Two starter batteries stand end to end on the steel floor of a generator container, and this part keeps them in place sideways. Each battery is 518 mm long, 274 wide and 216 high, and weighs 58 kg. From the middle of the pair, the floor has M10 tapped holes at 568 mm either way on the centre line. A hold-down strap uses the same two bolts, and its 40 mm wide feet reach out to 584 mm; they must bear on this part, not on the floor. In transport the batteries are thrown sideways at 0.8 g. Acid drips and damp are to be expected. There are two pairs in each container and 60 containers a year.

Sideways, 116 kg at 0.8 g pushes with 0.9 kN. The batteries will not tip, because their centre of mass is 108 mm up and half their width is 137 mm; a low lip along each side is enough. The tray is a channel of 3 mm S235 with lips 50 mm high, laser-cut and folded twice. Bare steel would rust under acid and damp, so after folding it is painted all over, edges and holes too, with black acid-resistant epoxy.

Even if all the force acts at a lip's upper edge, the bend sees 0.9 kN x 47 mm over 1,036 mm of length, about 28 MPa.

Inside it is 275 mm wide, so the batteries have 0.5 mm a side and cannot build up speed before they touch. The ends stay open, since the strap holds the pair lengthwise, and liquid can run out there. At 1,196 mm the tray runs 80 mm past the batteries at each end. This carries the strap's feet, over two 11 mm holes for the M10 bolts.

The part in OpenSCAD (millimetres):

```openscad
// Battery tray.

$fn = 96;
eps = 0.01;

CLEAR = 11;  // clearance hole for the M10 floor bolts
BATTERY = [518, 274, 216];
BATTERY_TRAY_THICK = 3;
BATTERY_BOLTS = [for (side = [-1, 1]) [side * (BATTERY[0] + 50), 0]];

half = BATTERY[1] / 2 + BATTERY_TRAY_THICK + 0.5;
long = 2 * BATTERY[0] + 160;
height = 50;
inner = BATTERY_TRAY_THICK;  // inside bend radius

// Rectangle from bottom to top with its two lower corners rounded.
module trough(half, bottom, top, radius) {
    hull() {
        for (side = [-1, 1])
            translate([side * (half - radius), bottom + radius])
                circle(radius);
        translate([-half, bottom + radius])
            square([2 * half, top - bottom - radius]);
    }
}

// Bent sheet, open at the top, along x.
module folded(half, height, thick, length, inner) {
    rotate([90, 0, 90])
        linear_extrude(length, center = true)
            difference() {
                trough(half, 0, height, inner + thick);
                trough(half - thick, thick, height + eps, inner);
            }
}

module holes(points, diameter, depth) {
    for (p = points)
        translate([p[0], p[1], -eps])
            cylinder(d = diameter, h = depth + 2 * eps);
}

difference() {
    folded(half, height, BATTERY_TRAY_THICK, long, inner);
    holes(BATTERY_BOLTS, CLEAR, BATTERY_TRAY_THICK);
}
```
